A vacuum pump has a flat pocket on each side, and two of these parts, turned end for end, make one pocket's tube. That is 1200 a year.

Distances are from the pump's inlet axis. The tube starts at 61 mm, in a box window 66.4 × 185.4 mm with 6.2 mm corners, and ends against a flat plate at 182 mm. A pumping element 59.3 mm thick and 177.8 mm long slides in.

Outside, two magnets face each other 69.2 mm apart over the middle 150 mm of the pocket's length. Their guides, 67 mm apart, slide along the broad walls from 61.5 mm either side of the middle outwards. The rear narrow wall carries two lugs, 20 × 44 mm, at 88.5 and 148.5 mm, which hold an 8.5 kg magnet unit.

The walls bear 1 bar from outside at 250 °C without permanent set. Our press brake has a straight punch.

The wall has to fit between element and magnets and still carry the air. With 3 mm 304L sheet the tube is 66 mm outside and 60 mm inside, which leaves the element 0.35 mm a side. As a clamped plate over the 121 mm depth, the broad wall sees 0.45 × 0.1 × (121/3)² = 73 MPa; hot yield is about 108 MPa. Sheet of 2.5 mm would reach 105 MPa, with almost nothing in hand.

Each shell is laser-cut and bent to a U with unequal legs, 40 and 145 mm, which add up to the 185 mm length. The 40 mm lip is bent first and stays clear of the straight punch during the second bend. Two equal legs of 92.5 mm would cross it.

The unequal legs also place each seam 52.5 mm from the middle, 9 mm clear of the magnet guides, which have only 0.5 mm over the wall. Under the magnets the weld bead has 1.6 mm. The inside radius is one sheet thickness.

The model, in CadQuery:

```python
"""Pocket shell. Two of these are welded round a gauge block into a flat tube; the seams lie clear of the magnet guides.

z runs along the pocket's depth, and z = 0 lies 121.5 mm from the pump's inlet axis; y = 0 is the outside of the narrow wall.
"""

import cadquery as cq

BOX_W = 128
WALL = 3
WALL_R = 3
POCKET_L = 185
POCKET_LIP = 40
POCKET_H = 66
POCKET_TIP = 182
POCKET_X = BOX_W / 2 - WALL
POCKET_DEPTH = POCKET_TIP - POCKET_X


def channel(width, first, second, t):
    """Outline of a U with these outside sizes: its back lies on the x axis."""
    x = width / 2
    return [
        (-x, first),
        (-x, 0),
        (x, 0),
        (x, second),
        (x - t, second),
        (x - t, t),
        (t - x, t),
        (t - x, first),
    ]


result = (
    cq.Workplane("XY")
    .polyline(channel(POCKET_H, POCKET_LIP, POCKET_L - POCKET_LIP, WALL))
    .close()
    .extrude(POCKET_DEPTH / 2, both=True)
    # inside of the bends
    .edges("|Z")
    .filter(lambda e: abs(e.Center().y - WALL) < 0.01)
    .fillet(WALL_R)
    # outside of the bends
    .edges("|Z")
    .filter(lambda e: abs(e.Center().y) < 0.01)
    .fillet(WALL_R + WALL)
)
```
